Cover for a square wiring box on a duct fan. Take the box's ledge, on which the cover stands, as zero height.

- Ledge: 108 mm square outside, 10 mm corner radius.
- Rim inside it: 103 mm square, 5.8 mm high, 7.5 mm corners.
- Four screw bosses, 39 mm from both middle lines, tops at 4.5 mm, for 3.5 mm tapping screws with 0.8 mm sealing washers.
- A foam frame, 4 mm thick and 5 mm wide, lies on the rim. It should be squeezed by 10 to 40%.
- Nothing inside rises above the rim.

An installer working overhead must not have to think which way round it goes, and must be able to free it if it sticks. It covers live parts: IP54, flame retardant, up to 60 °C, and a knock of 100 N from the side. 30,000 a year.

The cover is injection moulded in flame-retardant PP, with walls of about 2 mm and no undercut, so the mould needs no slides.

The skirt slides over the rim with 0.2 mm of play a side and stands on the ledge. A side knock therefore goes into the rim rather than the screws.

A well hangs at each corner and lands on its boss at 4.5 mm. These stops fix the ceiling at 8.5 mm, which is 2.7 mm above the rim, so the foam is squeezed by about a third however hard the screws are driven. The wells also sink the screw heads below the top, and each has a flat seat for the sealing washer.

The screw pattern is square, so the cover fits any of four ways. A notch in each side, 7 mm wide and 1.3 mm high, lets a screwdriver lift it. The top is crowned by 1 mm.

The model, in OpenSCAD:

```openscad
// Lid. Heights run up from the box's underside, so the ledge, the brief's zero, lies at LID_Z.

$fn = 96;
eps = 0.01;

BOX_W = 103;
BOX_CORNER = 7.5;
DRAFT = 1;
LID_Z = 42;
BOX_H = 52.5;
LID_W = 108;
LID_PLAY = 0.2;
LID_T = 2;
CROWN = 1;
NOTCH_AT = [30.5, 38];
NOTCH_W = 7;
NOTCH_H = 1.3;
LID_SCREWS = [for (x = [-39, 39], y = [-39, 39]) [x, y]];
WELL_Z = 46.5;

inner = BOX_W + 2 * LID_PLAY;
ceiling = BOX_H - LID_T;

// A drafted block with rounded corners, standing on LID_Z, its top edge filleted.
// Its walls run on below LID_Z by sink.
module block(width, corner, height, fillet, sink = 0) {
    at = width / 2 - corner;
    arc_x = corner - (height - fillet) * tan(DRAFT) - fillet / cos(DRAFT);
    steps = 16;
    hull()
        for (x = [-at, at], y = [-at, at])
            translate([x, y, LID_Z])
                rotate_extrude()
                    polygon([
                        [0, -sink],
                        [corner + sink * tan(DRAFT), -sink],
                        for (i = [0:steps])
                            let (a = DRAFT + (90 - DRAFT) * i / steps)
                            [arc_x + fillet * cos(a), height - fillet + fillet * sin(a)],
                        [0, height]
                    ]);
}

// A shallow dome over the plane at z, its slope rounded into the flat middle.
module crown(z) {
    slope = atan2(CROWN, 46 - 20);
    reach = 700 * tan(slope / 2);
    steps = 12;
    translate([0, 0, z])
        rotate_extrude($fn = 192)
            polygon([
                [0, -1],
                [46, -1],
                [46, 0],
                for (i = [steps:-1:0])
                    let (a = slope * i / steps)
                    [20 - reach + 700 * sin(a), CROWN - 700 * (1 - cos(a))],
                [0, CROWN]
            ]);
}

// A cone at each lid screw, standing on z.
module cones(r1, r2, height, z) {
    for (p = LID_SCREWS)
        translate([p[0], p[1], z])
            cylinder(h = height, r1 = r1, r2 = r2);
}

difference() {
    union() {
        difference() {
            union() {
                block(LID_W, BOX_CORNER + (LID_W - BOX_W) / 2, BOX_H - LID_Z, 2);
                crown(BOX_H);
            }
            block(inner, BOX_CORNER + LID_PLAY, ceiling - LID_Z, 0.6, sink = eps);
            crown(ceiling);

            // pry notches
            for (i = [0:3])
                rotate([0, 0, 90 * i])
                    translate([NOTCH_AT[i % 2], -LID_W / 2, LID_Z])
                        cube([NOTCH_W, 2.6, 2 * NOTCH_H], center = true);
        }

        // a well for a screw in each corner, so that the lid fits any way round
        cones(6.6, 6.8, ceiling - WELL_Z + eps, WELL_Z);
    }
    cones(4.7, 4.9, BOX_H - WELL_Z, WELL_Z + LID_T);

    // screw holes
    for (p = LID_SCREWS)
        translate([p[0], p[1], WELL_Z])
            cylinder(h = 10, r = 2, center = true);
}
```
